We need 200,000 a year of the first gear in a vacuum robot's brush drive. It sits on a motor shaft of 2.3 mm with a flat 0.4 mm deep; measured from the motor's face, the flat runs from 7 to 12 mm, where the shaft ends. It drives an acetal wheel of 48 teeth, module 0.6, profile shift -0.3, whose teeth lie between 7.8 and 11.2 mm. The shafts are 19.8 mm apart and the reduction must be 2.67. The motor turns at 10,400 rpm with 9 mN m, and gives up to 39 mN m when hair jams the brush. The gearbox is closed.

A reduction of 2.67 from 48 teeth gives 18. With module 0.6 the standard distance is 0.3 × 66 = 19.8 mm, so the two shifts must cancel: +0.3 here, which also thickens the pinion's roots.

Each pinion tooth meshes 2.67 times as often as a wheel tooth, so the pinion gets the harder material: 42CrMo4 against acetal. Metal injection moulding forms the teeth and the D-shaped bore together, with no cutting.

A jam puts 0.039 / 0.0054 = 7 N on the teeth, which is little for steel. The width is 5 mm, the full length of the shaft's flat, and overlaps the wheel by 0.8 mm on each side, so small errors in axial position don't matter. The 2.33 mm bore slips over the shaft with 0.03 mm for retaining compound; the flat carries the torque.

The model, in build123d:

```python
"""Brush pinion. z = 0 is its end toward the motor, 7 mm from the motor's face; z points away from the motor."""

import math
from build123d import *

DRAFT = 0.6
BRUSH_PINION = (18, 0.6, 0.3)


def polar(r, angle, about=(0, 0)):
    return (about[0] + r * math.cos(math.radians(angle)), about[1] + r * math.sin(math.radians(angle)))


def rect(x0, x1, y0, y1, r=0):
    with BuildSketch() as s, Locations(((x0 + x1) / 2, (y0 + y1) / 2)):
        RectangleRounded(abs(x1 - x0), abs(y1 - y0), r) if r else Rectangle(abs(x1 - x0), abs(y1 - y0))
    return s.sketch


def discs(d, *places):
    with BuildSketch() as s, Locations(*(places or [(0, 0)])):
        Circle(d / 2)
    return s.sketch


def d_shape(d, across):
    """A round of d with one flat toward +y."""
    return discs(d) & rect(-d, d, -d, across - d / 2)


def faces_of(sketches):
    return [f for s in (sketches if isinstance(sketches, list) else [sketches]) for f in s.faces()]


def prisms(sketches, z0, z1, lean=DRAFT, on=Plane.XY):
    """Each face of the sketches, extruded from z0 to z1 above the plane and drafted to narrow toward z1 (to widen, if lean is negative)."""
    made = []
    for face in faces_of(sketches):
        with BuildPart() as p:
            extrude(Pos(0, 0, z0) * face, abs(z1 - z0), dir=(0, 0, z1 - z0))
            if lean:
                draft(p.faces().sort_by(Axis.Z)[1:-1], Plane.XY.offset(z0), lean if z1 > z0 else -lean)
        made.append(on.location * p.solid())
    return made


def pad(sketches, z0, z1, lean=DRAFT, on=Plane.XY):
    add(prisms(sketches, z0, z1, lean, on))


def pocket(sketches, z0, z1, lean=DRAFT, on=Plane.XY):
    add(prisms(sketches, z0, z1, lean, on), mode=Mode.SUBTRACT)


BACKLASH = 0.08  # off each tooth, in modules


def teeth_of(gear):
    """An involute wheel in plan, with a tooth on +x."""
    count, module, shift = gear
    pitch, pressure = module * count / 2, math.radians(20)
    base, tip, root = pitch * math.cos(pressure), pitch + module * (1 + shift), pitch - module * (1.25 - shift)
    involute = lambda r: math.tan(a := math.acos(min(1, base / r))) - a
    half = lambda r: math.degrees((math.pi / 2 + 2 * shift * math.tan(pressure) - BACKLASH) / count + involute(pitch) - involute(r))
    foot = base if base > root + 0.1 else root
    edges = []
    for middle in (360 * k / count for k in range(count)):
        rise, fall = ([polar(r, middle + way * half(r)) for r in (foot, (foot + tip) / 2, tip)] for way in (-1, 1))
        gap = [polar(root, middle + half(foot)), polar(root, middle + 360 / count - half(foot))]
        edges += [Edge.make_three_point_arc(*rise), Edge.make_line(rise[2], fall[2]), Edge.make_three_point_arc(*fall[::-1]), Edge.make_line(*gap)]
        if foot > root:
            edges += [Edge.make_line(polar(root, middle - half(foot)), rise[0]), Edge.make_line(fall[0], gap[0])]
    return Face(Wire(edges))


BRUSH_PINION_BLANK = (2.33, 5)
SHAFT_FLAT = 0.4


def pinion(gear, bore, width):
    with BuildPart() as p:
        pad(teeth_of(gear), 0, width, 0)
        pocket(d_shape(bore, bore - SHAFT_FLAT), 0, width, 0)
    return p.part


result = pinion(BRUSH_PINION, *BRUSH_PINION_BLANK)
```
